- Two of these, one on each side, link a small robot's shoulder servo to its elbow; with two arms that makes 4,000 a year.
- Datum: shoulder axis at the servo's end face; x along the arm, z outward.
- Shoulder servo: 20 mm wide, ends at x 30; M2 threads at x 21 and 28, 8 mm to each side, and one at x 28 on the middle line. A bracket of 9.5 mm radius turns about its axis, from z 5 outward.
- Elbow: axis at x 58. Its 19 mm disc faces z 5, with four M2 threads on a 14 mm circle. On one side there is also a 7.8 mm pilot and an M3 screw with a 5.6 mm head.
- The forearm turns 100° each way between the two plates and stands up to z 3.
- Torque at the elbow: 0.74 N m when the robot pushes itself up, 1.67 N m if the servo stalls. One plate takes it all.

The two faces lie 5 mm apart in height, so the plate is a strip with one step. It is cut from 1.5 mm 5052-H32 and joggled in two 70° bends.

- The step starts at x 34, past the servo's end, and is done by x 39, which leaves 19 mm to the elbow axis.
- The strip is 20 mm wide, like the case. The foot begins at x 17, 7.5 mm outside the turning bracket.
- Two screws at x 28 hold it, 16 mm apart: 0.74 N m / 0.016 m = 46 N each from the torque alone. The other three holes are spare.
- The elbow end has a 10 mm radius, an 8 mm centre hole for the pilot and the M3 head, and four 2.2 mm holes.
- The step stands at 70°, so sin 70° = 94% of the torque twists it. By 3 x torque / (width x thickness²) it sees about 46 MPa at 0.74 N m and 105 MPa at stall, close to yield in shear, so a stall test must confirm it.

The part in CadQuery (millimetres):

```python
"""Upper arm plate. Lies on the shoulder servo's end face at z = 0, and steps out to the elbow's horn or idler."""

import math
import cadquery as cq

T = 1.5
SPARE_HOLE = 3
M2_CLOSE = 2.2
UPPER_ARM = 58
CASE_W = 20
CASE_R = CASE_W / 2
MID = 21
FAR = 28
ROW = 8
HORN_RISE = 5
HORN_PCD = 14
CENTRE_HOLE = 8
TIE_HOLE_X, TIE_HOLE_Y = 14, 6.5  # spare holes, back from the axis and to each side
JOGGLE_ANGLE = 70
ARM_START, ARM_JOGGLE = 17, 34
SIDES = (-1, 1)
FIVE_HOLES = [(x, s * ROW) for x in (MID, FAR) for s in SIDES] + [(FAR, 0)]


def sin(degrees):
    return math.sin(math.radians(degrees))


def cos(degrees):
    return math.cos(math.radians(degrees))


def holes(points, d):
    """Pins to cut holes with, long enough for both levels of the plate."""
    return cq.Workplane("XY").pushPoints(points).circle(d / 2).extrude(2 * HORN_RISE)


def ring(count, start=0):
    """Places on the horn's bolt circle."""
    angles = [start + 360 * k / count for k in range(count)]
    return [(UPPER_ARM + HORN_PCD / 2 * cos(a), HORN_PCD / 2 * sin(a)) for a in angles]


def joggle_flat(rise):
    return (rise - 3 * T * (1 - cos(JOGGLE_ANGLE))) / sin(JOGGLE_ANGLE)


def joggle_run(rise):
    return 3 * T * sin(JOGGLE_ANGLE) + joggle_flat(rise) * cos(JOGGLE_ANGLE)


JOGGLE_END = ARM_JOGGLE + joggle_run(HORN_RISE)


def first_bend(radius, angle):
    """A point in the side view, on the bend up from the servo's case."""
    return (ARM_JOGGLE + radius * sin(angle), 2 * T - radius * cos(angle))


def second_bend(radius, angle):
    """A point in the side view, on the bend back to level."""
    return (JOGGLE_END - radius * sin(angle), HORN_RISE - T + radius * cos(angle))


# the folded strip, drawn from the side
plate = (
    cq.Workplane("XZ")
    .moveTo(ARM_START, 0)
    .lineTo(ARM_JOGGLE, 0)
    .threePointArc(first_bend(2 * T, JOGGLE_ANGLE / 2), first_bend(2 * T, JOGGLE_ANGLE))
    .lineTo(*second_bend(T, JOGGLE_ANGLE))
    .threePointArc(second_bend(T, JOGGLE_ANGLE / 2), second_bend(T, 0))
    .lineTo(UPPER_ARM, HORN_RISE)
    .lineTo(UPPER_ARM, HORN_RISE + T)
    .lineTo(JOGGLE_END, HORN_RISE + T)
    .threePointArc(second_bend(2 * T, JOGGLE_ANGLE / 2), second_bend(2 * T, JOGGLE_ANGLE))
    .lineTo(*first_bend(T, JOGGLE_ANGLE))
    .threePointArc(first_bend(T, JOGGLE_ANGLE / 2), first_bend(T, 0))
    .lineTo(ARM_START, T)
    .close()
    .extrude(CASE_R, both=True)
    .edges("|Z and <X")
    .fillet(0.5)
)

# the round end about the horn's axis
round_end = (
    cq.Workplane("XY", origin=(UPPER_ARM, 0, HORN_RISE))
    .moveTo(0, -CASE_R)
    .threePointArc((CASE_R, 0), (0, CASE_R))
    .close()
    .extrude(T)
)

result = (
    plate.union(round_end)
    .cut(holes(FIVE_HOLES, M2_CLOSE))
    .cut(holes([(UPPER_ARM, 0)], CENTRE_HOLE))
    .cut(holes(ring(4), M2_CLOSE))
    .cut(holes(ring(4, 45), SPARE_HOLE))
    .cut(holes([(UPPER_ARM - TIE_HOLE_X, s * TIE_HOLE_Y) for s in SIDES], SPARE_HOLE))
)
```
